Two forked parts of a miniature universal joint need a centre block between them. Each fork has a 3 mm gap, and the two pins cross at right angles through the block's centre, the datum: one of 1.55 mm, and one of 0.8 mm that also passes through the thicker pin and locks it. The thicker pin turns in its own fork and should stay still in the block; the block turns on the thin pin. Up to 12 N passes through the joint, which tilts up to 42° in use. Thirty blocks a year will be fitted, by hand.

A plain cube does this job. At 2.8 mm it leaves 0.1 mm on each side in both 3 mm gaps, so it centres the forks without binding.

It is printed in resin, then both holes are drilled, the larger first, to 1.6 and 0.85 mm. Drilling matters because the thin pin has to find its way through block and thick pin in one push. Small lead-ins at the mouths help it.

The thin pin bears on the 1.2 mm of block left beside the larger hole. Even if all 12 N went that way, the pressure would be 12/(0.8 × 1.2) = 12.5 MPa. All edges have a 0.4 mm chamfer.

CAD program (CadQuery, mm):

```python
"""Cross."""

import cadquery as cq

YOKE_PIN_HOLE = 1.6
CROSS_PIN_HOLE = 0.85
EDGE = 0.1
CROSS, CROSS_EDGE = 2.8, 0.4

result = (
    cq.Workplane("XY")
    .box(CROSS, CROSS, CROSS)
    .edges()
    .chamfer(CROSS_EDGE)
    .faces(">X")
    .workplane(origin=(0, 0, 0))
    .hole(YOKE_PIN_HOLE)
    .faces(">Y")
    .workplane(origin=(0, 0, 0))
    .hole(CROSS_PIN_HOLE)
    # a lead-in at each end of the pin holes
    .edges("%CIRCLE")
    .chamfer(EDGE)
)
```
